This door closes a wall-mounted distribution board of 700 x 508 mm in a dry indoor room; 1,200 a year are needed, and no press tools are bought for large sheet pieces. From the middle of its outer face, the box's rim lies 20.5 mm behind, three hinge pins run 8.5 mm behind the face at y = 245.5, centred at x = -275, 0 and 275, and a latch body of 59 x 18 mm passes through at (0, -199), with M4 screws at (±35, -199) and M4 studs at (6, -180.5) and (6, -217.5). It swings 110 degrees until its hinge side, backed by a 2.5 mm doubler, meets the hinges at an arm of 9.4 mm from the pins; a push of 100 N at the free edge then puts 1,770 N on each hinge and should leave no set.

A shallow pan in 1.5 mm S460MC is stiffened by its own flanges and needs only laser and brake. Its corners are welded and ground, then it is powder coated.

The free edge and both ends are 19 mm deep, which leaves 1.5 mm to the rim while the door is parallel to it. The free edge also has an 11 mm return lip, which stiffens it; pressed shut, the door tilts by that 1.5 mm and the lip lands on the rim.

The hinge-side flange is only 15.5 mm deep. Its outer corner then swings 11.0 mm from the pin, and the rim is 12 mm away; at 19 mm deep it would swing at 13.5 and jam.

The latch cut-out is 59.5 x 18.5 mm, 0.25 mm clear on each side.

The push on the open door decides the steel. 100 N x 499.5 mm over a 9.4 mm arm and three hinges is 1,770 N each, and I estimate that in DC01 the flange would start to yield beside an outer hinge at about 65 N on the free edge, 35 N too early. S460MC yields at 460 MPa or more, DC01 at 280 or less, so the flange holds to at least 65 x 460 / 280 = 107 N. S460MC is also too hard for clinch studs, so the latch's two M4 studs are unplated, TIG-welded into their holes from the face and ground flush before coating, with their threads masked. The 7 N to spare rest on my estimate, so a first sample must be push-tested.

The part in CadQuery (millimetres):

```python
"""Door. Shallow pan in S460MC with a return lip on the free edge; its corner seams are welded and ground. Origin: middle of the outer face."""

import cadquery as cq

BOX_L = 700
BOX_W = 508
SHEET, BEND_R = 1.5, 1.5  # box, door and dead front
FOLD = SHEET + BEND_R  # outside radius of their bends
DOOR_D = 19
DOOR_LIP = 11
DOOR_HEEL = 15.5  # the flange on the hinge side is shorter, to swing past the rim
HINGE_IN = 8.5  # from the door's face and side to the pin
HINGE_Y = BOX_W / 2 - HINGE_IN
LATCH_Y = -199
LATCH_L = 59
LATCH_W = 18
LATCH_PLAY = 0.5
LATCH_SCREW_PITCH = 70
LATCH_STUD_X = 6
LATCH_STUD_PITCH = 37
CLEARANCE = {3: 3.4, 4: 4.5, 5: 5.5, 6: 6.6, 8: 9}
UNDER = (True, True, False)
SIDES = (-1, 1)

LATCH_STUDS = [(LATCH_STUD_X, s * LATCH_STUD_PITCH / 2) for s in SIDES]

edge_x, edge_y = BOX_L / 2, BOX_W / 2

# lip, free side, face and hinge side
across = (
    cq.Workplane("YZ")
    .moveTo(DOOR_LIP - edge_y, -DOOR_D)
    .lineTo(FOLD - edge_y, -DOOR_D)
    .tangentArcPoint((-FOLD, FOLD))
    .lineTo(-edge_y, -FOLD)
    .tangentArcPoint((FOLD, FOLD))
    .lineTo(edge_y - FOLD, 0)
    .tangentArcPoint((FOLD, -FOLD))
    .lineTo(edge_y, -DOOR_HEEL)
    .lineTo(edge_y - SHEET, -DOOR_HEEL)
    .lineTo(edge_y - SHEET, -FOLD)
    .tangentArcPoint((-BEND_R, BEND_R))
    .lineTo(FOLD - edge_y, -SHEET)
    .tangentArcPoint((-BEND_R, -BEND_R))
    .lineTo(SHEET - edge_y, FOLD - DOOR_D)
    .tangentArcPoint((BEND_R, -BEND_R))
    .lineTo(DOOR_LIP - edge_y, SHEET - DOOR_D)
    .close()
    .extrude(BOX_L / 2 - SHEET, both=True)
)

# corner reliefs
reliefs = (
    cq.Workplane("XY", origin=(0, 0, -FOLD))
    .rarray(BOX_L, 1, 2, 1)
    .box(2 * FOLD, BOX_W, FOLD, centered=UNDER)
)

# face and both ends
along = (
    cq.Workplane("XZ")
    .moveTo(-edge_x, -DOOR_D)
    .lineTo(-edge_x, -FOLD)
    .tangentArcPoint((FOLD, FOLD))
    .lineTo(edge_x - FOLD, 0)
    .tangentArcPoint((FOLD, -FOLD))
    .lineTo(edge_x, -DOOR_D)
    .lineTo(edge_x - SHEET, -DOOR_D)
    .lineTo(edge_x - SHEET, -FOLD)
    .tangentArcPoint((-BEND_R, BEND_R))
    .lineTo(FOLD - edge_x, -SHEET)
    .tangentArcPoint((-BEND_R, -BEND_R))
    .lineTo(SHEET - edge_x, -DOOR_D)
    .close()
    .extrude(BOX_W / 2 - FOLD, both=True)
)

# the end flanges close the corners
flanges = (
    cq.Workplane("XY", origin=(0, 0, -DOOR_D))
    .rarray(BOX_L - SHEET, 1, 2, 1)
    .box(SHEET, BOX_W, DOOR_D - FOLD, centered=UNDER)
)

# and are cut back to the heel
heel = (
    cq.Workplane("YZ")
    .polyline([(HINGE_Y, -DOOR_D), (BOX_W / 2, -DOOR_D), (BOX_W / 2, -DOOR_HEEL)])
    .close()
    .extrude(BOX_L / 2, both=True)
)

latch = cq.Workplane("XY", origin=(0, LATCH_Y, 0))
opening = (
    latch.rect(LATCH_L + LATCH_PLAY, LATCH_W + LATCH_PLAY)
    .extrude(-SHEET)
    .edges("|Z")
    .fillet(1)
)
screws = latch.rarray(LATCH_SCREW_PITCH, 1, 2, 1).circle(CLEARANCE[4] / 2).extrude(-SHEET)
studs = latch.pushPoints(LATCH_STUDS).circle(4 / 2).extrude(-SHEET)  # M4, TIG-welded in from the face

door = (
    across.cut(reliefs)
    .union(along)
    .union(flanges)
    .cut(heel)
    .cut(opening)
    .cut(screws)
    .cut(studs)
)

result = door
```
